First intermediate shaft of a three-stage spur reducer that drives a rail cart. Distances are in mm along the shaft, from the outer face of the first bearing.
- Two 6205 bearings, 25 x 52 x 15, at 0 to 15 and 104 to 119. The shaft must not stand out beyond them.
- A driven gear of 98 teeth sits beside the first bearing. Its hub runs from 15 to 45, with a 30 bore and a keyway for an 8 x 7 key.
- It drives a gear of 87 teeth, module 2, at a centre distance of 107. That gear's teeth lie from 72 to 102.
- Torque 55 N m rated and 137 N m at starts, in both directions, at 383 rpm.
- It runs in an oil bath, and should last as long as the cart.
- 100 a year.

The centre distance leaves 20 teeth for the pinion, with a root circle of 35 mm. A loose pinion on a 30 mm seat would be cut through by its own keyway, which reaches 18.3 mm from the axis while the root lies at 17.5. So pinion and shaft are one piece.

It is turned, hobbed, case hardened and ground, in 16MnCr5. The teeth pass 55/0.020 = 2.7 kN in steady running and 6.9 kN at starts, which calls for hard flanks on a tough core. They are 32 mm wide against the mate's 30, so a small axial error costs no contact.

The large gear is pressed on from the first bearing's end to a 34 mm shoulder, with 0.06 mm of interference and a 25 mm long key. The 25 mm bearing seat runs 1 mm on under the gear's hub. The bearing therefore seats against the hub and not on a step of the shaft.

CAD program (CadQuery, mm):

```python
"""Fast shaft. z runs along it from the first bearing to the second; the first bearing's outer face, the brief's 0, lies at z = 13."""

import math
import cadquery as cq

LEAD = 1  # lead-in chamfer of shafts, spigots and bores
GEAR_PRESS = 0.06
BEARING_PRESS = 0.02
KEYS = {30: (8, 7, 4)}
B_6205 = (25, 52, 15)
REDUCER_W = 145
SECOND = (2, 20)
BACKLASH = 0.05  # of the module, on each gear
BOSS_H = 28
SPLIT = REDUCER_W - BOSS_H
FAST_PINION_Z = (84, 116)
FAST_SEAT = 30
FAST_SEAT_END = 58
FAST_BODY = 34
FAST_KEY = (FAST_SEAT, 25, (BOSS_H + FAST_SEAT_END) / 2)


def contour(start, steps):
    """Corners (radius, z) of a turned outside. steps: (diameter, z at which it ends). Each edge that leads is chamfered."""
    corners = []
    for k, (diameter, end) in enumerate(steps):
        drops = [(diameter - steps[n][0]) / 2 if 0 <= n < len(steps) else math.inf for n in (k - 1, k + 1)]
        first, last = (min(LEAD, drop / 4, (end - start) / 4) if drop > 1.9 else 0 for drop in drops)
        r = diameter / 2
        corners += [(r - first, start), (r, start + first)] if first else [(r, start)]
        corners += [(r, end - last), (r - last, end)] if last else [(r, end)]
        start = end
    return corners


def turned(corners):
    """Corners (radius, z) revolved about z."""
    return cq.Workplane("XZ").polyline(corners).close().revolve(360, (0, 0), (0, 1))


def key_seat(d, length, middle):
    """The closed keyway of a shaft, on its +x side."""
    width, height, sunk = KEYS[d]
    plane = cq.Plane(origin=(d / 2 - sunk, 0, middle), xDir=(0, 0, 1), normal=(1, 0, 0))
    return cq.Workplane(plane).slot2D(length, width).extrude(height)


def involute_teeth(module, teeth, z):
    """The outline of a spur gear with 20 degree flanks, at the height z; its first tooth stands on +x."""
    pitch_r = module * teeth / 2
    base_r, root_r, tip_r = pitch_r * math.cos(math.radians(20)), pitch_r - 1.25 * module, pitch_r + module
    roll = lambda r: math.tan(math.acos(base_r / r)) - math.acos(base_r / r)
    half = lambda r: (math.pi / 2 - BACKLASH) / teeth + roll(pitch_r) - roll(max(r, base_r))
    at = lambda r, turn: (r * math.cos(turn), r * math.sin(turn))
    radii = [root_r + (tip_r - root_r) * k / 6 for k in range(7)]
    step = 2 * math.pi / teeth
    profile = cq.Workplane("XY", origin=(0, 0, z)).moveTo(*at(root_r, -half(root_r)))
    for k in range(teeth):
        middle = k * step
        rising = [at(r, middle - half(r)) for r in radii]
        falling = [at(r, middle + half(r)) for r in reversed(radii)]
        profile = (
            profile.spline(rising[1:], includeCurrent=True)
            .threePointArc(at(tip_r, middle), falling[0])
            .spline(falling[1:], includeCurrent=True)
            .threePointArc(at(root_r, middle + step / 2), at(root_r, middle + step - half(root_r)))
        )
    return profile.close()


def tip(module, teeth):
    return module * (teeth + 2)


def root(module, teeth):
    return module * (teeth - 2.5)


start = BOSS_H - B_6205[2]
core = [
    (B_6205[0] + BEARING_PRESS / 2, BOSS_H + 1),
    (FAST_SEAT + GEAR_PRESS, FAST_SEAT_END),
    (FAST_BODY, FAST_PINION_Z[0]),
    (root(*SECOND) - 0.5, FAST_PINION_Z[1]),
    (FAST_SEAT, SPLIT),
    (B_6205[0] + BEARING_PRESS / 2, SPLIT + B_6205[2]),
]
shaft = turned([*contour(start, core), (0, core[-1][1]), (0, start)])

pinion = involute_teeth(*SECOND, FAST_PINION_Z[0]).extrude(FAST_PINION_Z[1] - FAST_PINION_Z[0])
r = tip(*SECOND) / 2
for z, way in zip(FAST_PINION_Z, (1, -1)):
    pinion = pinion.cut(turned([(r - 2 * LEAD, z - way * LEAD), (r + LEAD, z - way * LEAD), (r + LEAD, z + 2 * way * LEAD)]))

result = shaft.union(pinion).cut(key_seat(*FAST_KEY))
```
